One eye of a toy robot has a coloured iris round a small lamp. The iris is a separate piece in a second colour.

- It sits in a round recess of an ABS face, 9.2 mm across and 1.4 mm deep.
- The recess's floor is 1.2 mm thick, with a 1.6 mm hole 3.6 mm above the centre.
- A 3 mm lamp comes through the centre; its round tip stands 2.2 mm in front of the floor and must stay visible.
- It should look like a bulging eye, at most 3 mm high.
- Small fingers must not be able to pick it out, and it must stay in through falls from 0.93 m.
- 200,000 a year.

A second colour without paint means a small moulding of its own, in ABS so that it glues well to the ABS face.

The disc is 9.0 mm across, which leaves 0.1 mm all round. Its edge is 1.2 mm high, 0.2 mm below the recess's rim, so a fingernail finds nothing to lift. From there it domes up to 2.5 mm.

The pupil is a 3.2 mm hole right through. The lamp's tip ends 0.3 mm behind its front edge, visible but protected from knocks.

On the back a peg of 1.4 mm, 1.2 mm long, goes into the hole in the recess. The mould is gated on its tip, so the scar disappears inside the head and the visible dome stays clean. The mould parts at the flat back, where a little flash does no harm.

The model, in FreeCAD:

```python
"""Eye disc."""

import FreeCAD as App
import Part
from FreeCAD import Vector
from math import radians, sqrt, tan

wall = 1.2
draft = 1
shut_draft = 3  # the peg
disc_d, disc_edge, disc_height, disc_crown, pupil_d = 9, 1.2, 2.5, 9, 3.2
disc_peg_y, disc_peg_d = 3.6, 1.4


def slope(angle):
    return tan(radians(angle))


def make_eye_disc():
    """The domed iris; its back lies at z = 0, +Z points out of the face, and +Y is up on it."""
    pupil = Vector(pupil_d / 2, 0, disc_height)
    edge = Vector(disc_d / 2 - disc_edge * slope(draft), 0, disc_edge)
    outline = Part.makePolygon([
        pupil,
        Vector(pupil_d / 2 + disc_height * slope(draft), 0, 0),
        Vector(disc_d / 2, 0, 0),
        edge,
    ])

    # The crown bulges up and outward from the chord between pupil and edge
    chord = edge - pupil
    sagitta = disc_crown - sqrt(disc_crown**2 - (chord.Length / 2) ** 2)
    outward = Vector(-chord.z, 0, chord.x).normalize()
    middle = (pupil + edge) * 0.5 + outward * sagitta
    crown = Part.Arc(edge, middle, pupil).toShape()

    profile = Part.Face(Part.Wire(outline.Edges + [crown]))
    disc = profile.revolve(Vector(0, 0, 0), Vector(0, 0, 1), 360)
    peg = Part.makeCone(
        disc_peg_d / 2,
        disc_peg_d / 2 - wall * slope(shut_draft),
        wall,
        Vector(0, disc_peg_y, 0),
        Vector(0, 0, -1),
    )
    return disc.fuse(peg).removeSplitter()


result = make_eye_disc()
Part.show(result)
```
